The wrist housing carries a robot's tilting hand and the gears that drive it. Datum: the joint with the forearm, on its axis.

- Joint: six M6 on a 106 circle, a 5 mm dowel 53 up, and a sleeve with a 76 mm flange, 4 proud, and a 42 mm spigot to 20.
- Hand: tilts ±130° about a cross axis at 245. It is 92 round and reaches 41.5 left of centre; its 82 mm nose is 62 long, with a 79 mm flange to 70.
- Right of the hand: reducer, 107 flange 8 thick, 86 nose, ten M5 on 96. Left: an 85 × 13 bearing.
- Gear cartridges, seated 58 from centre: 40 spigot 30 long, four M4 on 52; right at 55, left at 105.
- A 30 × 9 shaft bearing from 140 to 149.
- A belt outside each cheek, under a cover: nine M3 right, seven M4 left. Each belt's idler has one M5: right at 103, 17.5 up; left at 193, 18.5 down.

Loads: 400 N m bending, 216 twisting. Grease inside, IP65 outside. 300 yearly.

A fork holds the hand on both sides, so neither reducer nor bearing takes the tool's weight alone. The housing is A356 for low weight far out on the arm, sand-cast with cores for the gear room and the fork, and aged to T6.

- The outer faces are 116 mm apart, as the cartridges ask. Cheeks of 15 mm leave 86 mm between them, and 1.5 mm beside the hand.
- The reducer's flange is sunk 4 mm into the right cheek.
- The throat ends 60 mm behind the cross axis, against the hand's 46 mm radius. Two scoops, cut at +130° and −130°, clear its nose and flange.
- The closed gear room has a grease inlet above and an outlet below. Sleeve and cartridge bores have O-ring steps.
- The left idler's M5 hole has 10 mm of thread and is 13 mm deep to the drill's tip, as the cheek is 15 mm thick there. With 14 mm of thread, like the right one, it would be 17 mm deep, break through into the fork and open a way for water to the belt. The idlers' designer is asked for screws of 25 mm in place of 30, which still grip 7.5 mm; both sides get them, so that no long one ends up on the left and jams before it clamps.
- Bending pulls the worst joint screw with 4 × 400 / (6 × 0.106) = 2.5 kN, which an M6 in aluminium bears.

The part in build123d (millimetres):

```python
"""Wrist housing. X runs forward, Y to the left and Z up; the joint with the forearm, the brief's datum, is at X = 505."""

from math import cos, radians, sin, tan
from types import SimpleNamespace as Sizes
from build123d import *

WRIST_X = 750
LIMITS = dict(swing=(-180, 180), shoulder=(-60, 140), elbow=(-155, 80), roll=(-170, 170), tilt=(-130, 130), twist=(-360, 360))
DRAFT = 1.5
LEAD_IN = 0.5
GRIP = 0.01  # a bearing's k5 journal is so much over its size, an M7 seat as much under, and an N7 seat twice as much
SMALL_SEAT = 30  # seats up to this size are M7, and the larger ones N7
DRILL_POINT = 140
PITCH = {3: 0.5, 4: 0.7, 5: 0.8, 6: 1, 8: 1.25, 10: 1.5, 12: 1.75, 16: 2}
CORD = Sizes(d=2, wide=1.6, deep=2.7)  # an O-ring, and the step at a bore's mouth that squeezes it 20 %
SMALL_PIN = Sizes(d=5, long=10)
PLUG = Sizes(d=10, pitch=1, long=8, socket=5)  # DIN 906 grease plug
ZERO_SLOT = Sizes(wide=5, deep=2, long=8)  # a stepped blade drops into two of these when axis 5 or 6 is at zero
BEARINGS = {"6000": (10, 26, 8), "6002": (15, 32, 9), "6003": (17, 35, 10), "6200": (10, 30, 9), "6806": (30, 42, 7),
            "6908": (40, 62, 12), "6912": (60, 85, 13), "6813": (65, 85, 10)}
SEAT = {size: d - (GRIP if d <= SMALL_SEAT else 2 * GRIP) for size, (_, d, _) in BEARINGS.items()}
WIDTH = {size: wide for size, (_, _, wide) in BEARINGS.items()}
TILT_UNIT = Sizes(d=107, flange=8, pilot=0, back=0, nose=86, front=31, pcd=96, m=5, count=10, out_d=64, out=36, out_pcd=48,
                  out_m=5, out_count=8, pin=SMALL_PIN, pin_at=(24, 0), cup=64, bore=10, hollow=0, tail=16, fit=GRIP, key_at=9, collar=0, ratio=50)
MITRE = Sizes(back=34, key_at=25, hub=6, shim=1)  # from the apex; the shim between hub and bearing is picked to set the backlash
MITRE_BEARING = MITRE.back + MITRE.shim
IDLER = Sizes(throw=2, flats=17, m=5)  # a bearing on an eccentric: half a turn takes up 2.2 mm of belt
FOREARM = Sizes(back=126, front=505, mouth=145, mouth_deep=21, pcd=106, m=6, pockets=6, spare=(430, 445), spare_m=4)
WRIST_NECK = [(63, 520, 4), (46, 532, 14), (42, 580), (0, 580)]
WRIST = Sizes(side=58, fork=43, cheek=30, throat=690, corner=10, room=(528, 668, 28, 34), boss=42, relief=25, ports_x=585, ports_z=46.5)
THROAT_SCOOP = [(0, 40), (42, 40), (42, 75, 4), (33, 90, 10), (33, 125), (0, 125)]  # clears the hand at the ends of its range
RIGHT_SIDE = Sizes(back=524, rear=42, waist_x=670, waist=49, nose=64, crown=170, m=3, seat=10, plug_x=672,
                   screws=[(809.5, 0), (792, 42), (792, -42), (750, 59.5), (750, -59.5), (650, 43), (650, -43), (531, 36), (531, -36)])
LEFT_SIDE = Sizes(back=573, rear=51, waist_x=690, waist=47, nose=52, crown=100, m=4, seat=16, plug_x=697,
                  screws=[(580, 24), (580, -24), (628, 39), (628, -39), (646, 27), (646, -27), (661, 0)])
COVER = Sizes(high=29, wall=4, corner=6, blend=90, drop=7, plug_boss=18, plug_floor=19)
TILT_CROSS_X, TWIST_CROSS_X = 560, 610
TILT_IDLER, TWIST_IDLER = (610, 17.5), (700, 18.5)  # at mid-throw, with belts of 505 and 405
INPUT_SLEEVE = Sizes(flange_d=76, flange=8, d=42, start=482, rib=12, bore=31)
CARTRIDGE = Sizes(d=40, start=28, flange_d=60, flange=4, pcd=52, m=4, throat=23.5, bearings=(MITRE_BEARING, 51))
UP, DOWN, LEFT, RIGHT, FRONT, BACK = (0, 0, 1), (0, 0, -1), (0, 1, 0), (0, -1, 0), (1, 0, 0), (-1, 0, 0)
STANDING = (Align.CENTER, Align.CENTER, Align.MIN)
CUT = Mode.SUBTRACT


def facing(normal, x=0, y=0, z=0):
    """A plane that looks along normal. RIGHT is drawn in (x, z), FRONT in (y, z) and UP in (x, y)."""
    return Plane((x, y, z), x_dir=LEFT if normal[0] else FRONT, z_dir=normal)


def polar(radius, angle):
    return radius * cos(radians(angle)), radius * sin(radians(angle))


def circle_of(pcd, count, start=None):
    """Evenly spaced spots; they straddle the x axis unless the first one's angle is given."""
    start = 180 / count if start is None else start
    return [polar(pcd / 2, start + 360 * k / count) for k in range(count)]


def corners_of(wide, high, x=0, y=0):
    return [(x + i * wide / 2, y + j * high / 2) for i, j in ((1, 1), (-1, 1), (-1, -1), (1, -1))]


def flipped(spots):
    """The same spots or corners, seen from the other side of their plane."""
    return [(u, -v, *radius) for u, v, *radius in spots]


def outline(points):
    """A polygon through (u, v) or (u, v, corner radius)."""
    with BuildSketch(mode=Mode.PRIVATE) as sketch:
        flat = [p[:2] for p in points]
        turning = sum(a[0] * b[1] - a[1] * b[0] for a, b in zip(flat, flat[1:] + flat[:1]))
        Polygon(*(flat if turning > 0 else flat[::-1]), align=None)
        for u, v, radius in (p for p in points if len(p) == 3):
            fillet(sketch.vertices().sort_by_distance((u, v, 0))[0], radius)
    return sketch.sketch


def prism(shape, plane, length, mode=Mode.ADD, taper=0, edge=0):
    """Extrudes a sketch or a list of points from a plane; edge rounds the far end."""
    sketch = outline(shape) if isinstance(shape, list) else shape
    solid = extrude(plane * sketch, length, dir=plane.z_dir, taper=taper, mode=Mode.PRIVATE).solid()
    if edge:
        solid = solid.fillet(edge, solid.faces().sort_by(Axis(plane.origin, plane.z_dir * length))[-1].edges())
    add(solid, mode=mode)


def turned(points, plane=Plane.XY, mode=Mode.ADD):
    """Revolves (radius, height) points about a plane's normal."""
    section = Plane(plane.origin, x_dir=plane.x_dir, z_dir=-plane.y_dir) * outline(points)
    return revolve(section, Axis(plane.origin, plane.z_dir), mode=mode)


def rod(d, start, end, plane=Plane.XY, mode=Mode.ADD):
    with Locations(plane.offset(start)):
        Cylinder(d / 2, end - start, align=STANDING, mode=mode)


def rounded(wide, high, corner, x=0, y=0):
    return [(*p, corner) for p in corners_of(wide, high, x, y)]


def spotfaced(plane, spots, d, depth):
    return Sizes(kind="spot", plane=plane, spots=spots, d=d, core=d, depth=depth, drill=depth, through=True, sink=0)


def tapped(plane, spots, m, depth, through=False, pitch=None):
    pitch = pitch or PITCH[m]
    return Sizes(kind="tap", plane=plane, spots=spots, d=m, pitch=pitch, core=round(m - pitch + 0.01, 1), depth=depth,
                 drill=depth + 3 * pitch, through=through, sink=0)


def reamed(plane, spots, d, depth, through=False):
    return Sizes(kind="ream", plane=plane, spots=spots, d=d, core=round(d, 1) - (0.2 if d < 13 else 0.25), depth=depth, drill=depth + 1.5, through=through, sink=0)


def dowelled(plane, spots, pin, driven=False):
    """Blind holes for dowels, which are driven home in one piece and stay clear of the floor in the other."""
    return reamed(plane, spots, pin.d, pin.long / 2 + (0 if driven else 1))


def slotted(plane, start, end, d, depth):
    """A slot whose round ends lie about two spots."""
    return Sizes(kind="slot", plane=plane, spots=[start, end], d=d, depth=depth)


def zero_slot(plane, edge, way):
    """A gauge slot that runs in from an edge, along the plane's x."""
    return slotted(plane, (edge, 0), (edge + way * (ZERO_SLOT.long - ZERO_SLOT.wide / 2), 0), ZERO_SLOT.wide, ZERO_SLOT.deep)


def bored(plane, *steps, fits=(), sealed=False, lead=LEAD_IN):
    """A bore of (diameter, depth) steps. fits names the H7, M7 and N7 diameters; sealed puts an O-ring's step at the mouth."""
    steps = [(steps[0][0] + 2 * CORD.wide, CORD.deep)] * sealed + list(steps)
    chamfers = [lead if k == 0 else LEAD_IN * (d in fits and steps[k - 1][0] - d >= 6) for k, (d, _) in enumerate(steps)]
    return Sizes(kind="bore", plane=plane, spots=[(0, 0)], steps=steps, fits=fits, chamfers=chamfers)


def grease_port(plane, depth):
    return tapped(plane, [(0, 0)], PLUG.d, depth, through=True, pitch=PLUG.pitch)


def hole_profile(holes):
    """Half the section of one hole or bore, from its mouth down."""
    if holes.kind == "bore":
        points, top = [], 0
        for (d, depth), lead in zip(holes.steps, holes.chamfers):
            points += [(d / 2 + lead, -top), (d / 2, -top - lead)] if lead else [(d / 2, -top)]
            points.append((d / 2, -depth))
            top = depth
        return [(0, 0), *points, (0, -top)]
    r, core = holes.d / 2, holes.core / 2
    points = [(holes.sink_d / 2, 0), (holes.sink_d / 2, -holes.sink)] if holes.sink else []
    points += [(r, -holes.sink), (r, -holes.depth)]
    if holes.through:
        return [(0, 0), *points, (0, -holes.depth)]
    if core < r:
        points += [(core, -holes.depth), (core, -holes.drill)]
    return [(0, 0), *points, (0, -holes.drill - core / tan(radians(DRILL_POINT / 2)))]


def slot_outline(slot):
    start, end = (Vector(spot) for spot in slot.spots)
    with BuildSketch(mode=Mode.PRIVATE) as sketch:
        SlotCenterPoint((start + end) / 2, end, slot.d)
    return sketch.sketch


def machine(*features):
    """Cuts hole patterns, bores and slots into the piece that is being built."""
    for feature in features:
        if feature.kind == "slot":
            prism(slot_outline(feature), feature.plane.offset(-feature.depth), feature.depth + LEAD_IN, CUT)
            continue
        cutter = turned(hole_profile(feature), mode=Mode.PRIVATE)
        with Locations(feature.plane), Locations(*feature.spots):
            add(cutter, mode=CUT)


def every(features):
    return list(features.values())


CUFF_SCREWS = circle_of(FOREARM.pcd, FOREARM.pockets, 0)
CUFF_PIN = [polar(FOREARM.pcd / 2, 90)]
WRIST_BACK = facing(BACK, x=FOREARM.front)
TILT_SEAT_DEEP = TILT_UNIT.flange / 2
CHEEK_THICK = WRIST.side - WRIST.fork
SHAFT_BEARING_X = TWIST_CROSS_X + MITRE_BEARING
WRIST_PORTS = [facing(way, x=WRIST.ports_x).offset(WRIST.ports_z) for way in (UP, DOWN)]


def right_side(x=0):
    return facing(RIGHT, x, -WRIST.side)


def left_side(x=0):
    return facing(LEFT, x, WRIST.side)


def idler_screw(idler):
    return [(idler[0] - IDLER.throw, idler[1])]


def across_the_top(x, z):
    return Plane((x, 0, z), x_dir=LEFT, z_dir=UP)


WRIST_HOUSING = dict(
    pilot=bored(WRIST_BACK, (INPUT_SLEEVE.flange_d, INPUT_SLEEVE.flange / 2), fits=(INPUT_SLEEVE.flange_d,)),
    sleeve=bored(WRIST_BACK.offset(-INPUT_SLEEVE.flange / 2), (INPUT_SLEEVE.d, WRIST.room[0] - FOREARM.front), fits=(INPUT_SLEEVE.d,), sealed=True),
    cuff=tapped(WRIST_BACK, CUFF_SCREWS, FOREARM.m, 12),
    cuff_pin=dowelled(WRIST_BACK, flipped(CUFF_PIN), SMALL_PIN),
    shaft_bearing=bored(facing(BACK, x=SHAFT_BEARING_X), (SEAT["6200"], WIDTH["6200"]), (WRIST.relief, WIDTH["6200"] + 3), fits=(SEAT["6200"],), lead=0),
    tilt_cross=bored(right_side(TILT_CROSS_X), (CARTRIDGE.d, WRIST.side - WRIST.room[2]), fits=(CARTRIDGE.d,), sealed=True),
    tilt_cross_screws=tapped(right_side(TILT_CROSS_X), circle_of(CARTRIDGE.pcd, 4), CARTRIDGE.m, 10),
    tilt_seat=bored(right_side(WRIST_X), (TILT_UNIT.d + 1, TILT_SEAT_DEEP), (TILT_UNIT.nose, CHEEK_THICK), fits=(TILT_UNIT.nose,)),
    tilt_case=tapped(right_side(WRIST_X).offset(-TILT_SEAT_DEEP), circle_of(TILT_UNIT.pcd, TILT_UNIT.count, 0), TILT_UNIT.m,
                     CHEEK_THICK - TILT_SEAT_DEEP, through=True),
    tilt_idler=tapped(right_side(), idler_screw(TILT_IDLER), IDLER.m, 14),
    right_cover=tapped(right_side(), RIGHT_SIDE.screws, RIGHT_SIDE.m, 8),
    twist_cross=bored(left_side(TWIST_CROSS_X), (CARTRIDGE.d, WRIST.side - WRIST.room[2]), fits=(CARTRIDGE.d,), sealed=True),
    twist_cross_screws=tapped(left_side(TWIST_CROSS_X), circle_of(CARTRIDGE.pcd, 4), CARTRIDGE.m, 10),
    trunnion=bored(left_side(WRIST_X), (SEAT["6912"], CHEEK_THICK), fits=(SEAT["6912"],)),
    twist_idler=tapped(left_side(), idler_screw(TWIST_IDLER), IDLER.m, 10),  # its tip stays inside the cheek, clear of the fork
    left_cover=tapped(left_side(), LEFT_SIDE.screws, LEFT_SIDE.m, 11),
    inlet_seat=spotfaced(WRIST_PORTS[0].offset(3), [(0, 0)], PLUG.d + 6, 3),
    outlet_seat=spotfaced(WRIST_PORTS[1].offset(3), [(0, 0)], PLUG.d + 6, 3),
    inlet=grease_port(WRIST_PORTS[0], WRIST.ports_z - WRIST.room[3]),
    outlet=grease_port(WRIST_PORTS[1], WRIST.ports_z - WRIST.room[3]),
    zero=zero_slot(across_the_top(WRIST_X, LEFT_SIDE.nose), WRIST.fork, 1),
)


def side_outline(side, inset=0):
    """The outline that a cheek of the wrist shares with its cover."""
    with BuildSketch(mode=Mode.PRIVATE) as sketch:
        slope = (side.waist - side.rear) / (side.waist_x - side.back)
        rear, front = side.rear - inset, side.rear - inset + slope * (WRIST_X - side.back)
        back = side.back + inset
        leaning = back + rear * tan(radians(DRAFT))
        add(outline([(back, 0), (leaning, -rear, COVER.corner), (WRIST_X, -front), (WRIST_X, front), (leaning, rear, COVER.corner)]))
        with Locations((WRIST_X, 0)):
            Circle(side.nose - inset)
        fillet([v for v in sketch.vertices() if side.waist_x < v.X < WRIST_X], COVER.blend + inset)
    return sketch.sketch


def wrist_skin():
    right, left = (facing(RIGHT, y=y) for y in (-WRIST.cheek, WRIST.cheek))
    with BuildPart() as skin:
        loft([right * side_outline(RIGHT_SIDE), left * side_outline(LEFT_SIDE)], ruled=True)
        prism(side_outline(RIGHT_SIDE), right, WRIST.side - WRIST.cheek)
        prism(side_outline(LEFT_SIDE), left, WRIST.cheek - WRIST.side)
        turned([(0, FOREARM.front), (WRIST_NECK[0][0], FOREARM.front), *WRIST_NECK], facing(FRONT))
    return skin.part


def wrist_room():
    back, front, half_wide, half_high = WRIST.room
    with BuildPart() as room:
        prism(rounded(front - back, 2 * half_high, WRIST.corner, x=(back + front) / 2), facing(RIGHT, y=half_wide), 2 * half_wide)
        rod(2 * half_high + WRIST.corner / 2, back, front, facing(FRONT), Mode.INTERSECT)
        rod(WRIST.boss, SHAFT_BEARING_X, front, facing(FRONT), CUT)
    return room.part


def fork_room():
    with BuildPart() as room:
        fork = rounded(3 * (WRIST_X - WRIST.throat), 2 * WRIST.fork, WRIST.corner, x=(3 * WRIST_X - WRIST.throat) / 2)
        prism(fork, facing(UP, z=-RIGHT_SIDE.nose - 1), 2 * RIGHT_SIDE.nose + 2)
        for limit in LIMITS["tilt"]:
            turned(THROAT_SCOOP, Plane(Pos(WRIST_X, 0, 0) * Rot(0, 90 + limit, 0) * Rot(0, 0, 90)))
    return room.part


with BuildPart() as housing:
    add(wrist_skin())
    add([wrist_room(), fork_room()], mode=CUT)
    machine(*every(WRIST_HOUSING))

result = housing.part
```
